- Magnet body of a spring-applied holding brake. Its coil must pull a steel armature back against 550 N of spring force.
- Datum: the bracket face it sits on. A bearing boss, 55.85 mm in diameter, stands 11 mm up from there. The surrounding housing bore is 121 mm.
- Held from behind by three M4 screws on a 112 mm circle at 30°, 150° and 270°, reaching 9 mm in.
- Armature: a ring 60 to 118 mm across, its face 24.2 mm above the datum when the brake is closed; stroke 0.2 mm.
- Six springs, 8 mm across and 16 mm long when fitted, push on the armature.
- Three M4 screws from the front, 53.5 mm from the axis at 60°, 180° and 300°, reach 7.2 mm in.
- Coil on its bobbin: 72.4 to 97.6 mm across, 18.6 high; two 1.6 mm wires leave at 90°.
- Up to 120 °C; 4,000 a year.

The yoke is a magnetic circuit first, so it is mild steel S235, turned from tube and zinc plated. At 24 mm high it leaves the 0.2 mm working gap.

The coil groove runs from 72 to 98 mm and is 19 mm deep. The 5 mm floor under it offers π × 72 × 5 = 1,131 mm² to the flux. The inner pole faces the armature with π × (36² − 30²) = 1,244 mm², so neither throttles the other much.

The springs go into the outer pole, in 8.5 mm pockets 54.5 mm from the axis, with 1.25 mm of wall on each side. They sit 15.8 mm deep, which with the gap gives the 16 mm fitted length.

The 56 mm bore centres on the boss, and the 120 mm outside clears the housing. Threads are 10 mm deep from either face, at angles that miss the pockets. A slot 8 mm wide lets the wires out.

CAD program (build123d, mm):

```python
"""Brake yoke."""

import math
from build123d import *

LEAD_IN = 0.5
PITCH = {2.5: 0.45, 3: 0.5, 4: 0.7, 5: 0.8, 6: 1}
BOSS_D = 56
BRAKE_PCD, BRAKE_SCREW_ANGLES = 112, (30, 150, 270)
YOKE_D, YOKE_L = 120, 24
COIL_GROOVE, COIL_GROOVE_DEPTH = (36, 49), 19
LEAD_SLOT_W, LEAD_SLOT_DEPTH = 8, 16
AIR_GAP = 0.2
SPACER_R = 53.5
SPACER_ANGLES = (60, 180, 300)
SPRING_L = 16
SPRING_R, SPRING_POCKET_D, SPRING_ANGLES = 54.5, 8.5, range(15, 360, 60)
YOKE_THREAD = 10


def polar(r, angle):
    return r * math.cos(math.radians(angle)), r * math.sin(math.radians(angle))


def circle_of(r, angles):
    return [polar(r, a) for a in angles]


def slope(angle):
    return math.tan(math.radians(angle))


def outline(points, plane=Plane.XY):
    """A closed outline with its corner radii."""
    with BuildSketch(plane) as flat:
        Polygon(*[p[:2] for p in points], align=None)
        for radius in {p[2] for p in points if len(p) > 2}:
            corners = [Vector(p[:2]) for p in points if p[2:] == (radius,)]
            fillet([v for v in flat.vertices() if any((Vector(v) - c).length < 1e-4 for c in corners)], radius)
    return flat.sketch


def section(points):
    """The half section of a round piece."""
    return outline(points, Plane.XZ)


def ring(bore, d, z0, z1, edge=0):
    """Half section of a ring, with its edges broken."""
    a, b = bore / 2, d / 2
    if not edge:
        return [(a, z0), (b, z0), (b, z1), (a, z1)]
    return [(a + edge, z0), (b - edge, z0), (b, z0 + edge), (b, z1 - edge), (b - edge, z1), (a + edge, z1), (a, z1 - edge), (a, z0 + edge)]


def drill_depth(d, thread):
    return thread + 3 * PITCH[d]


def tapped(d, thread):
    """A blind tapped hole from z = 0 downward, with its tap drill."""
    core, deep = (d - PITCH[d]) / 2, drill_depth(d, thread)
    with BuildPart() as hole:
        revolve(section([(0, 0), (d / 2, 0), (d / 2, -thread), (core, -thread), (core, -deep), (0, -deep - core * slope(20))]), Axis.Z)
    return hole.part


def under(z):
    """A face that looks toward -z."""
    return Plane((0, 0, z), x_dir=(1, 0, 0), z_dir=(0, 0, -1))


BRAKE_HOLES = circle_of(BRAKE_PCD / 2, BRAKE_SCREW_ANGLES)
SPACER_HOLES = circle_of(SPACER_R, SPACER_ANGLES)
SPRING_HOLES = circle_of(SPRING_R, SPRING_ANGLES)
SPRING_POCKET_DEPTH = SPRING_L - AIR_GAP

with BuildPart() as yoke:
    revolve(section(ring(BOSS_D, YOKE_D, 0, YOKE_L, LEAD_IN)), Axis.Z)
    revolve(section(ring(2 * COIL_GROOVE[0], 2 * COIL_GROOVE[1], YOKE_L - COIL_GROOVE_DEPTH, YOKE_L)), Axis.Z, mode=Mode.SUBTRACT)
    with Locations((0, (COIL_GROOVE[1] + YOKE_D / 2) / 2, YOKE_L)):
        Box(LEAD_SLOT_W, 20, 2 * LEAD_SLOT_DEPTH, mode=Mode.SUBTRACT)
    with Locations((0, 0, YOKE_L)):
        with Locations(*SPRING_HOLES):
            Hole(SPRING_POCKET_D / 2, SPRING_POCKET_DEPTH)
        with Locations(*SPACER_HOLES):
            add(tapped(4, YOKE_THREAD), mode=Mode.SUBTRACT)
    with Locations(under(0)), Locations(*[(x, -y) for x, y in BRAKE_HOLES]):
        add(tapped(4, YOKE_THREAD), mode=Mode.SUBTRACT)

result = yoke.part
```
